A hardened 8.96 mm rod slides 7.4 mm down through this guide in a greased air gripper, 2,000 of which are built a year for 5 million cycles each. The guide stands on the floor of a 13.2 H7 seat, 3.8 mm deep, in an aluminium body, and may not reach below that floor, where the jaws pass. Above the floor, the rod's straight part ends at 5.7 mm at rest; a return spring, 11.4 mm inside and 13 mm outside, needs 13.9 mm of length below the piston's spring face at 17.4 mm and goes solid at 4.4 mm; and the piston's lowest face comes down to 9.2 mm in normal use but must be stopped soon after.

One turned piece can guide the rod, seat the spring and stop the piston. I choose phosphor bronze, which runs well, greased, against hardened steel. The bore is reamed to 9 H7 and gives the rod 0.04 mm of play.

The base is 13.23 mm across, a press fit in the seat. It is 3.5 mm high, which is what remains of 17.4 mm after the spring's 13.9.

From there an 11 mm sleeve stands up inside the spring and keeps it central, with a 1 mm wall. The overall length is 8.7 mm. That gives the rod 2.7 mm of guidance at rest, after chamfer and blend, and the full bore later in the stroke. The same height stops the piston 0.5 mm beyond its normal travel, while the spring still has 6 mm of length and is clear of going solid.

CAD program (CadQuery, mm):

```python
"""Guide bush. It stands on z = 0; the return spring bears on its base."""

import cadquery as cq

EDGE = 0.3  # broken edges and lead-ins
SEAT_D = 13.2  # H7, for the guide bush, which stands on its floor
PILOT_D = 11  # centres the return spring, on the piston and on the guide bush
GUIDE_D = 9  # H7
BUSH_D = SEAT_D + 0.03
BUSH_BASE = 3.5
BUSH_L = 8.7  # its top stops the piston before the return spring is solid

result = (
    cq.Workplane("XY")
    .circle(BUSH_D / 2)
    .extrude(BUSH_BASE)
    .faces(">Z")
    .workplane()
    .circle(PILOT_D / 2)
    .extrude(BUSH_L - BUSH_BASE)
    .faces(">Z")
    .workplane()
    .hole(GUIDE_D)
    .faces("<Z or >Z")
    .edges()
    .chamfer(EDGE)
)
```
